Five power devices of a server power supply shed 25.5 W into this part, which stands in an air stream that runs along y. In mm, with x from the case's left side, y from its front and z from the board's top, the devices press through a 0.3 pad against a face at x 12, fill z 5 to 21.8, and have M3 screws at z 18.4, y 53.5, 73, 86, 99 and 112, while their leads enter the board from x 14.3. M3 screws come up through the board at x 7.25, y 47.5 and 113.5, under washers 0.5 thick; insulating film limits it to x 2 and z 32.6, a choke stands at x 20.2, the air is at up to 45 °C, and 200,000 are built a year.

Air runs along y, so every fin can too, and one extruded section in aluminium 6063-T6 does the job. It is sawn to 78 mm, then drilled and tapped.

A 3 mm spine gives the devices a flat face at x 12. Seven fins reach left to x 3, 1 mm short of the film, and three more reach right above the devices to x 17.5, which keeps 2.7 mm to the choke. Fins are 1 mm thick at 3 mm pitch, with one left out on the left at the device screws, and have rounded roots for the extrusion die. I estimate 1.9 K/W, so 25.5 W gives 48 K, or about 93 °C in air at 45 °C.

M3 threads need more than the spine, so a band 5 mm thick runs behind the device screws. A foot, 6.5 mm high, takes the two screws from below. It ends at x 10.5, 3.8 mm back from the nearest lead's centre, and the washers lift it off the board.

CAD program (CadQuery, mm):

```python
"""Heat sink. An extrusion along the air stream, tied to the primary return"""

import cadquery as cq

WASHER = 0.5
SINK_X, SINK_Y, SINK_H, SPINE, BOSS, FIN, FIN_PITCH = 12, (41.5, 119.5), 31, 3, 5, 1, 3
FOOT_X, FOOT_Z = (4, 10.5), (WASHER, 7)  # the sink stands on two washers, back from the mains pads
SINK_SCREWS = [(sum(FOOT_X) / 2, y) for y in (SINK_Y[0] + 6, SINK_Y[1] - 6)]
PAD, DEVICE_HOLE_Z = 0.3, 18.4
DEVICE_X = SINK_X + PAD
PLACES = {  # reference: piece, x, y, angle
    "L1": ("Filter choke", 49.5, 55.5, 0), "L2": ("Filter choke", 33.5, 57, 90),
    "L3": ("Boost choke", 27, 87, 0), "L4": ("Resonant choke", 27, 111, 0),
    "T1": ("Main transformer", 21, 144.5, 0), "T2": ("Standby transformer", 51.8, 146, 0), "C6": ("Bulk capacitor", 50.6, 98.7, 0),
    "D1": ("Bridge", DEVICE_X, 53.5, 0), "Q1": ("Switch", DEVICE_X, 73, 0), "D2": ("Boost diode", DEVICE_X, 86, 0),
    "Q2": ("Switch", DEVICE_X, 99, 0), "Q3": ("Switch", DEVICE_X, 112, 0),
    **{f"C{51 + k}": ("Output capacitor", 6.6 + 8.5 * k, 168.5, 0) for k in range(6)}}
DEVICES = {"D1": 3.5, "Q1": 2.7, "D2": 2.7, "Q2": 2.7, "Q3": 2.7}  # on the heat sink: thickness under the screw

# The outline, from the foot up the long fins and down the short ones
foot_left, foot_right = (x - SINK_X for x in FOOT_X)
foot = [
    (0, 2.5), (foot_right, 2.5), (foot_right, FOOT_Z[0]),
    (foot_left, FOOT_Z[0]), (foot_left, FOOT_Z[1]), (-SPINE, FOOT_Z[1]),
]
long_fins = []
for k in (7, 6, 5, 3, 2, 1, 0):
    top = SINK_H - k * FIN_PITCH
    below = -BOSS if k == 3 else -SPINE
    above = -BOSS if k == 5 else -SPINE
    long_fins += [(below, top - FIN), (-9, top - FIN), (-9, top), (above, top)]
short_fins = []
for k in range(3):
    top = SINK_H - k * FIN_PITCH
    short_fins += [(0, top), (5.5, top), (5.5, top - FIN), (0, top - FIN)]

# The top fins run straight across the spine, so it has no corners there
outline = foot + long_fins[:-1] + short_fins[1:]
section = cq.Sketch().polygon(outline + outline[:1]).vertices().fillet(0.45).reset()

sink = (
    cq.Workplane("XZ", origin=(SINK_X, SINK_Y[0], 0))
    .placeSketch(section)
    .extrude(SINK_Y[0] - SINK_Y[1])
)

device_holes = (
    cq.Workplane("YZ", origin=(SINK_X, 0, 0))
    .pushPoints([(PLACES[ref][2], DEVICE_HOLE_Z) for ref in DEVICES])
    .circle(3 / 2)
    .extrude(-BOSS)
)
screw_holes = cq.Workplane("XY").pushPoints(SINK_SCREWS).circle(3 / 2).extrude(FOOT_Z[1])

result = sink.cut(device_holes).cut(screw_holes)
```
